A robot vehicle's free-running front wheel needs a rim for a tubeless 90/65-6 tyre, fitted with hand levers. z is measured outward from the wheel's middle plane.

- Tyre: bead seats 152.4 mm in diameter, flanges 172 mm in diameter with 70 mm between them. The seated beads are 479 mm round; their steel does not stretch, but the rubber under it gives a little. Pressure up to 3.5 bar.
- Bearings: two 6201, 32 mm outside and 10 mm wide, with outer faces at z = ±20. A spacer 18 mm in diameter and 20 mm long lies between them.
- The steering knuckle fills a 35 mm radius up to z = -37.
- An M5 screw-in valve.
- A cover may be added: three M4 screws on a 100 mm circle, seated at z = 20.
- Load: 700 N upward, 70 N sideways at the tyre's foot.
- 200 a year, wet paving.

Fitting the tyre decides the section. A bolted split rim would need a seal and screws; one piece needs a well deep enough for the bead. With the well at 132 mm diameter, a bead half in it and half over the flange needs π x (132 + 172) / 2 = 477.5 mm, just under its 479. Low humps then keep the seated beads in place. These are 484 mm round, so a bead's rubber must give by their 0.8 mm as the air pushes it over: soap the beads first, and stay within 3.5 bar.

The wall under the well is 5 mm: 3.5 bar stresses it to 0.35 x 66 / 5 = 4.6 MPa. The M5 valve screws into it.

6061-T6 is turned from both sides, with a bearing seat at each end of the hub. The web is then milled into six spokes, 9 x 12 mm. Even if one spoke took all 700 N and the side load's 9.5 N m, it would see less than 60 MPa. Three 8 mm posts, level with the hub's face, hold the cover's screws.

The part in CadQuery (millimetres):

```python
"""Front rim."""

import math
import cadquery as cq


def sin(degrees):
    return math.sin(math.radians(degrees))


def cos(degrees):
    return math.cos(math.radians(degrees))


SEAT = 0.007  # by which the radius of an outer ring's seat is tight
BEAD_R, LIP_R, LIP_IN, LIP_OUT = 76.2, 86, 35, 39  # 6 inch rim for a 90/65-6 tyre, its flanges 9.8 high
HUMP, HUMP_OUT = 0.8, 28  # keeps each bead on its seat
WELL_R = 66  # the one-piece front rim's well is deeper than a flange is high: a bead lies in it while its far side is levered on
WELL_HALF = 20
VALVE_D = 5
BARREL_R, BARREL_MID_R, HUB_R, HUB_HALF = 75, WELL_R - 5, 22, 20
SPOKES, SPOKE_W, SPOKE_LOW, SPOKE_HIGH, SPOKE_ROOT = 6, 9, -8, 4, 24
POST_R, POST_D, LOBE_R = 50, 8, 32
MILL_R = 5.5  # inside corners left by a 10 mm cutter


def flipped(points):
    return [(p[0], -p[1], *p[2:]) for p in points]


def chamfered(profile):
    """The corners (r, z) of a turned profile; a third number breaks that corner by so much."""
    points = []
    for before, p, after in zip(profile[-1:] + profile[:-1], profile, profile[1:] + profile[:1]):
        if len(p) > 2:
            here = cq.Vector(p[0], p[1])
            for q in (before, after):
                corner = here + (cq.Vector(q[0], q[1]) - here).normalized() * p[2]
                points.append((corner.x, corner.y))
        else:
            points.append(p)
    return points


def rim_outside(low, well):
    """The tyre's side of a rim, from its inboard end."""
    half = [(well, WELL_HALF), (BEAD_R + HUMP, WELL_HALF, HUMP), (BEAD_R + HUMP, HUMP_OUT, HUMP / 2), (BEAD_R, HUMP_OUT)]
    return [*low, *flipped(half)[::-1], *half, (BEAD_R, LIP_IN), (LIP_R, LIP_IN, 0.5), (LIP_R, LIP_OUT, 1.5)]


RIM_END = [(BARREL_R, LIP_OUT), (BARREL_R - 4, LIP_IN), (BARREL_R - 4, WELL_HALF + 9), (BARREL_MID_R, WELL_HALF + 3), (BARREL_MID_R, HUB_HALF), (16 - SEAT, HUB_HALF, 0.5), (16 - SEAT, HUB_HALF - 10), (13, HUB_HALF - 10)]
RIM_PROFILE = [*rim_outside([(LIP_R, -LIP_OUT, 1.5), (LIP_R, -LIP_IN, 0.5), (BEAD_R, -LIP_IN)], WELL_R), *RIM_END, *flipped(RIM_END)[::-1]]
FRONT_VALVE = cq.Plane(
    (BARREL_MID_R * cos(30), BARREL_MID_R * sin(30), 0),
    (-sin(30), cos(30), 0),
    (-cos(30), -sin(30), 0),
)

rim = cq.Workplane("XZ").polyline(chamfered(RIM_PROFILE)).close().revolve(360, (0, 0, 0), (0, 1, 0))
rim = rim.cut(
    cq.Workplane("XY", origin=(0, 0, -HUB_HALF)).circle(BARREL_MID_R).circle(HUB_R).extrude(SPOKE_LOW + HUB_HALF)
)

dish_plane = cq.Workplane("XY", origin=(0, 0, SPOKE_HIGH))
dish_depth = HUB_HALF - SPOKE_HIGH
lobe = cq.Workplane("XY", origin=(LOBE_R / 2, 0, SPOKE_HIGH)).slot2D(LOBE_R, POST_D).extrude(dish_depth)
standing = dish_plane.circle(HUB_R).extrude(dish_depth)
for k in range(SPOKES // 2):
    standing = standing.union(lobe.rotate((0, 0, 0), (0, 0, 1), k * 360 / (SPOKES // 2)))
standing = (
    standing.edges("|Z")
    .filter(lambda e: abs(math.hypot(e.Center().x, e.Center().y) - HUB_R) < 0.01)
    .fillet(MILL_R)
)
posts = (
    cq.Workplane("XY", origin=(0, 0, SPOKE_HIGH))
    .polarArray(POST_R, 360 / SPOKES, 360, SPOKES // 2)
    .circle(POST_D / 2)
    .extrude(dish_depth)
)
dish = cq.Workplane("XY", origin=(0, 0, SPOKE_HIGH)).circle(BARREL_MID_R).extrude(dish_depth)
rim = rim.cut(dish.cut(standing).cut(posts))

spokes = (
    cq.Workplane("XY", origin=(0, 0, -HUB_HALF))
    .polarArray(BARREL_MID_R, 0, 360, SPOKES)
    .rect(2 * (BARREL_MID_R - SPOKE_ROOT + 2), SPOKE_W)
    .extrude(2 * HUB_HALF)
)
windows = (
    cq.Workplane("XY", origin=(0, 0, -HUB_HALF))
    .circle(BARREL_MID_R)
    .circle(SPOKE_ROOT)
    .extrude(2 * HUB_HALF)
    .cut(spokes)
    .edges("|Z")
    .fillet(MILL_R)
)
rim = rim.cut(windows)

rim = (
    rim.copyWorkplane(cq.Workplane("XY", origin=(0, 0, HUB_HALF)))
    .polarArray(POST_R, 360 / SPOKES, 360, SPOKES // 2)
    .hole(4, 8)  # M4, for a wheel cover
)
valve = cq.Workplane(FRONT_VALVE).circle(VALVE_D / 2).extrude(WELL_R - BARREL_MID_R + 1, both=True)  # M5
rim = rim.cut(valve)

result = rim
```
